A cleaning robot leads its water hose away on a level mast, a tube of 45 mm outside and 41 mm bore, and this part joins the tube to a turning head and passes the water. Measured from the head's flat face, which is 30 mm wide, the head offers a 21 mm seal bore behind a 1.5 mm lead-in and then, from 4.2 mm deep, an M20 × 1.5 thread. At 23.4 mm deep this hole breaks into the head's own bore for the fixed stem on which it turns; the part must end short of that, or it jams the head. The trailing hose pulls with 50 N about 1,000 mm from that face, in any direction, and the weight of the water-filled mast adds 10 Nm; the joint must stay tight at 8 bar and 10 l/min, and come undone with a spanner for transport. Yearly need: 150.

Hose and mast bend this joint with 50 + 10 = 60 Nm, and the weak place is the neck beside the thread: 17.8 mm outside, 8 mm bore. There 60 Nm over 531 mm³ is 113 MPa. Tightening to 60 Nm adds about 15 kN of pull, or 75 MPa. 7075-T6 bears both.

The pull is what keeps the joint still. It presses the 30 mm shoulder onto the head with about 50 MPa, and bending takes away at most 33 MPa on one side, so the face stays shut. Two flats 36 mm apart take the spanner.

The neck is also the groove for a 2 mm O-ring, 2.5 mm wide, which lies in the head's 21 mm bore just past the lead-in. From the shoulder a cone widens to the tube's 45 mm. A 40.8 mm spigot, 60 mm long, is glued into the tube. The 8 mm bore carries 10 l/min at 3.3 m/s.

The model, in CadQuery:

```python
"""Mast root. A spanner tightens it to 60 N m, so that its shoulder stays shut under the hose's pull."""

import cadquery as cq

MAST_D = 45
MAST_WALL = 2
NOSE_W = 30
MAST_THREAD = 20
MAST_SEAL_D = 21
MAST_GROOVE_W = 2.5
MAST_FLATS = 36
MAST_LEAD_L = 1.5
MAST_SPIGOT = MAST_D - 2 * MAST_WALL - 0.2
MAST_BORE = 8
MAST_START = -22.5
MAST_EDGE = 0.5
MAST_FLATS_END = 20

root = (
    cq.Workplane("XZ")
    .moveTo(MAST_BORE / 2, MAST_START)
    .hLineTo(MAST_THREAD / 2).vLine(18.5)
    .hLineTo(17.8 / 2).vLine(MAST_GROOVE_W)
    .hLineTo((MAST_SEAL_D - 0.2) / 2).vLine(MAST_LEAD_L)
    .hLineTo(NOSE_W / 2).vLine(2)
    .line((MAST_D - NOSE_W) / 2, 16).vLine(4)
    .hLineTo(MAST_SPIGOT / 2).vLine(60)
    .hLineTo(MAST_BORE / 2)
    .close()
    .revolve(360, (0, 0), (0, 1))
    .faces("<Z or >Z").edges().chamfer(MAST_EDGE)
)

# Two flats square to x
flats = (
    cq.Workplane("XY", origin=(0, 0, MAST_FLATS_END / 2))
    .pushPoints([(-MAST_FLATS, 0), (MAST_FLATS, 0)])
    .box(MAST_FLATS, 3 * MAST_FLATS, MAST_FLATS_END)
)

result = root.cut(flats)
```
